- Carries a satellite's 10 kg boom head through launch, then lets it rise and holds the boom's root.
- Datum: deck face under the part, on its axis; angles from x.
- Deck: four M6 threads at radius 100, at 0°, 90°, 180° and 270°.
- The head's flat underside lies at z 102, its mass centre 110 mm higher. Load: 6 g sideways.
- Two release bolts pull the head down with 4 kN each, at radius 43, 135° and 315°. Their M6 studs cross the joint. Their cases, 14 mm across and 27 mm long, bear upward 12 mm below it, with an 8 mm hexagon underneath. Fired cases must not drop out.
- Two guide pins, 13.76 mm across, reach 24 mm down at radius 51, 45° and 225°.
- The boom's root screws in at (48, 0): M10, 16 mm deep.
- Leads leave sideways at 168° and 192°, z 17.
- Two a year.

The release bolts, guide pins and boom root all bear in the top 30 mm, so I make a thick crown on a thin tube. At 6 g the moment at the deck is 10 x 59 x 0.21 = 124 N m. That stresses a tube of 140 mm with a 6 mm wall by only 1.5 MPa, and pulls a deck screw with about 620 N. Ordinary 6061-T6 does, turned from one billet.

The crown takes the 24 mm guide pins in 14 mm holes with 0.12 mm of play all round. From below, 16 mm counterbores receive the bolt cases and leave the 12 mm roof that they bear on. A radial 6 mm hole meets each case for a set screw that keeps it in after firing. The M10 hole for the boom's root goes right through.

Below the crown the tube is open for hexagons and leads, which leave through two 12 mm holes. The flange is 218 mm across and 8 mm thick.

The model, in FreeCAD:

```python
"""Pedestal."""

import math
import FreeCAD as App
import Part
from FreeCAD import Vector

Z_BASE, HEIGHT = 400, 1000
Z_TOP = Z_BASE + HEIGHT
BOOM_PORT_ANGLES = (168, 192)
PEDESTAL_PORT_D = 12
BOOM_X = 48
Z_HEAD = 1502
PEDESTAL_D, PEDESTAL_FLANGE, PEDESTAL_BOLTS, PEDESTAL_CROWN = 140, 8, 100, 30
GUIDE_CIRCLE = 51
GUIDE_ANGLES = (45, 225)
GUIDE_D = 14
BOOM_LOCK, BOOM_LOCK_CIRCLE, BOOM_LOCK_ANGLES = dict(d=6, case=14, length=27, roof=12, thread=10), 43, (135, 315)  # each clamps with 4 kN
KEEPER_DEPTH = 24
ELBOW = (24, 17)
METRIC = {3: (0.5, 3.4, 5.5, 2.5), 4: (0.7, 4.5, 7, 3), 5: (0.8, 5.5, 8.5, 4), 6: (1, 6.6, 10, 5), 8: (1.25, 9, 13, 6), 10: (1.5, 11, 16, 8), 12: (1.75, 13.5, 18, 10)}
UP, DOWN = (0, 0, 1), (0, 0, -1)


def polar(radius, angle):
    return radius * math.cos(math.radians(angle)), radius * math.sin(math.radians(angle))


def circle_of(radius, count, start=0):
    return [polar(radius, start + 360 * k / count) for k in range(count)]


def at_z(points, z):
    return [(x, y, z) for x, y in points]


GUIDES = [polar(GUIDE_CIRCLE, a) for a in GUIDE_ANGLES]
BOOM_LOCKS = [polar(BOOM_LOCK_CIRCLE, a) for a in BOOM_LOCK_ANGLES]


def holes(shape, points, d, depth, way=DOWN):
    for p in points:
        shape = shape.cut(Part.makeCylinder(d / 2, depth, Vector(*p), Vector(*way)))
    return shape


def turned(profile):
    """A half section of (radius, z) points, revolved about z."""
    points = [Vector(x, 0, z) for x, z in profile]
    section = Part.Face(Part.makePolygon(points + points[:1]))
    return section.revolve(Vector(0, 0, 0), Vector(0, 0, 1), 360)


r, top = PEDESTAL_D / 2, Z_HEAD - Z_TOP
part = turned([(r - 6, 0), (PEDESTAL_BOLTS + 9, 0), (PEDESTAL_BOLTS + 9, PEDESTAL_FLANGE), (r, PEDESTAL_FLANGE), (r, top - 1), (r - 1, top), (14, top), (14, top - PEDESTAL_CROWN), (r - 6, top - PEDESTAL_CROWN)])
part = holes(part, at_z(circle_of(PEDESTAL_BOLTS, 4), PEDESTAL_FLANGE), 6.6, PEDESTAL_FLANGE)
part = holes(part, at_z(GUIDES, top), GUIDE_D, PEDESTAL_CROWN)
part = holes(part, [(BOOM_X, 0, top)], 10, PEDESTAL_CROWN)
part = holes(part, at_z(BOOM_LOCKS, top - PEDESTAL_CROWN), METRIC[BOOM_LOCK["d"]][1], PEDESTAL_CROWN, UP)
part = holes(part, at_z(BOOM_LOCKS, top - PEDESTAL_CROWN), BOOM_LOCK["case"] + 2, PEDESTAL_CROWN - BOOM_LOCK["roof"], UP)
for angle in BOOM_LOCK_ANGLES:
    part = holes(part, [(*polar(r, angle), top - KEEPER_DEPTH)], 6, r - BOOM_LOCK_CIRCLE - 6, (*polar(-1, angle), 0))
for angle in BOOM_PORT_ANGLES:  # the leads pass here before their plugs are pinned
    part = holes(part, [(*polar(r, angle), ELBOW[1])], PEDESTAL_PORT_D, 6.5, (*polar(-1, angle), 0))

result = part.removeSplitter()
Part.show(result)
```
